This is the outer shell of a hot air gun's heater, closed behind by a cap and in front by a guard disc cut to its bore and flush with its end. From the inside of the cap's floor, the front end is 80.5 mm away; the rear end must press a 3 mm felt disc on that floor down by 0.9 mm. The cap has a 32.2 mm bore and a 2.2 mm tapping screw in the left side at 8.5; a nozzle mount with a 32.4 mm bore slips over the front. Underneath, a 6 mm lead tube at 18.5 and a 5.8 mm air tube at 32 are welded in, as is a saddle bracket 11.5 long at the rear; each side carries a latch. The nozzle's tip, at 137.5, takes 15 N sideways, air inside is at 0.2 bar, and the heater behind the guard runs at 450 °C. Yearly need: 3,000.

The two bores that go over it call for 32 mm outside, which is a stock tube size. So I saw it from stainless 304 tube, 32 x 0.8, and drill it; no forming is needed.

The felt fixes the rear end: 3 - 0.9 = 2.1 mm from the cap's floor, so the tube is 78.4 mm long.

Strength doesn't set the wall. With 15 N at the tip, 124 mm from the bracket, the stress is 15 x 124/597 mm³ = 3 MPa. The 0.8 mm is there to be welded to, and to give the cap's screw something to bite. Even so, that is barely a turn of thread in the 1.7 mm pilot. I accept it, because the screw works in shear.

The holes for the two tubes are 6.1 and 5.9 mm. The 0.1 mm of play lets the tubes slip in and is still close enough for a laser seam.

The model, in FreeCAD:

```python
"""Barrel. y runs forward from the cap's outer back face, 0.5 mm behind the inside of its floor; z is up, and -x is left."""

import FreeCAD as App
import Part
from FreeCAD import Vector

SKIN = 0.8
FOIL = 0.5
GASKET_T = 3
SQUEEZE = 0.9
BARREL_D, BARREL_BACK, BARREL_FRONT = 32, FOIL + GASKET_T - SQUEEZE, 81
BARREL_R = BARREL_D / 2
CAP_PLAY = 0.1
CAP_R = BARREL_R + CAP_PLAY + FOIL
CAP_SCREW_Y = 9
CAP_PILOT = 1.7
LEADS_Y = 19
CONDUIT_D = 6
STUB_D = 5.8
STUB_Y = 32.5
WELD_PLAY = 0.1
BARREL_HOLES = [(CONDUIT_D + WELD_PLAY, LEADS_Y), (STUB_D + WELD_PLAY, STUB_Y)]  # d, y

back = Vector(0, BARREL_BACK, 0)
length = BARREL_FRONT - BARREL_BACK
barrel = Part.makeCylinder(BARREL_R, length, back, Vector(0, 1, 0)).cut(
    Part.makeCylinder(BARREL_R - SKIN, length, back, Vector(0, 1, 0))
)
for d, y in BARREL_HOLES:
    barrel = barrel.cut(
        Part.makeCylinder(d / 2, BARREL_D, Vector(0, y, 0), Vector(0, 0, -1))
    )

cap_screw = Part.makeCylinder(
    CAP_PILOT / 2, 4 * SKIN, Vector(-CAP_R, CAP_SCREW_Y, 0), Vector(1, 0, 0)
)
barrel = barrel.cut(cap_screw)

result = barrel
Part.show(result)
```
